The legs of a drone's landing gear lean outward, and a landing tries to spread them. A level tie joins the left and right leg, once at the front and once at the rear.

Requirements for the tie, with positions from its middle:
- Each leg carries a fitting with a 14.1 mm socket, open from ±177 mm and bottoming at ±200 mm.
- Two M3 bolts cross each socket, at ±184 and ±193 mm.
- At 9 g with a full load, each foot pushes up with 660 N. Its leg pivots 290 mm above the tie, and the foot stands 122 mm outboard of that pivot.
- It must come out with hand tools and survive spray and rinsing.
- It should weigh as little as it can.

Yearly need: 2,000.

Taking moments about the leg's pivot, the tie must hold 660 x 122 / 290 = 280 N. That is little for any tube which fills a 14 mm socket, so the lightest practical wall wins: 14 x 1 mm in 6061.

The weakest section is at a bolt hole. With two 3.4 mm holes through the wall, 34 mm² remains, and the stress is 8 MPa. Each bolt takes half the pull on two walls: 140 / (2 x 3 x 1) = 23 MPa of bearing pressure.

It is sawn from stock to 400 mm, which fills both sockets to the bottom, and drilled in a jig so that all four holes lie in one plane. The holes are 7 and 16 mm from each end. Anodising deals with the spray. Only bolts fix it in its sockets, so it slides out once the legs are let down, and the fittings stay on them.

The part in OpenSCAD (millimetres):

```openscad
// Cross tube, along x from one end at x = 0; its middle, from which the brief measures, is at x = 200.

$fn = 96;

CLEAR = 3.4;  // for M3
CROSS_D = 14;
LIGHT_WALL = 1;
RAIL_X = 150;
RAIL_Y = 148;
RAIL_Z = 552;
SKID_X = 272;
SKID_Y = 297;
BOOT_D = 36;
SOLE_H = 22;
CROSS_Z = 262;
BRANCH_SEAT = 19;
BRANCH_BOLTS = [26, 35];
TOP_NODE = [RAIL_X, RAIL_Y, RAIL_Z];
FOOT_NODE = [SKID_X, SKID_Y, SOLE_H + BOOT_D / 2];
LEG_WAY = TOP_NODE - FOOT_NODE;
CROSS_NODE = FOOT_NODE + LEG_WAY * (CROSS_Z - FOOT_NODE.z) / LEG_WAY.z;
CROSS_HALF = CROSS_NODE.x - BRANCH_SEAT;
eps = 1;

module tube(d, wall, length) {
    rotate([0, 90, 0])
        difference() {
            cylinder(d = d, h = length);
            translate([0, 0, -eps])
                cylinder(d = d - 2 * wall, h = length + 2 * eps);
        }
}

// A drilled hole, along y through both walls.
module cross_hole(x, size, d) {
    translate([x, 0, 0])
        rotate([90, 0, 0])
            cylinder(d = size, h = d + 2 * eps, center = true);
}

difference() {
    tube(CROSS_D, LIGHT_WALL, 2 * CROSS_HALF);
    for (s = [1, -1], at = BRANCH_BOLTS)
        cross_hole(CROSS_HALF + s * (CROSS_NODE.x - at), CLEAR, CROSS_D);
}
```
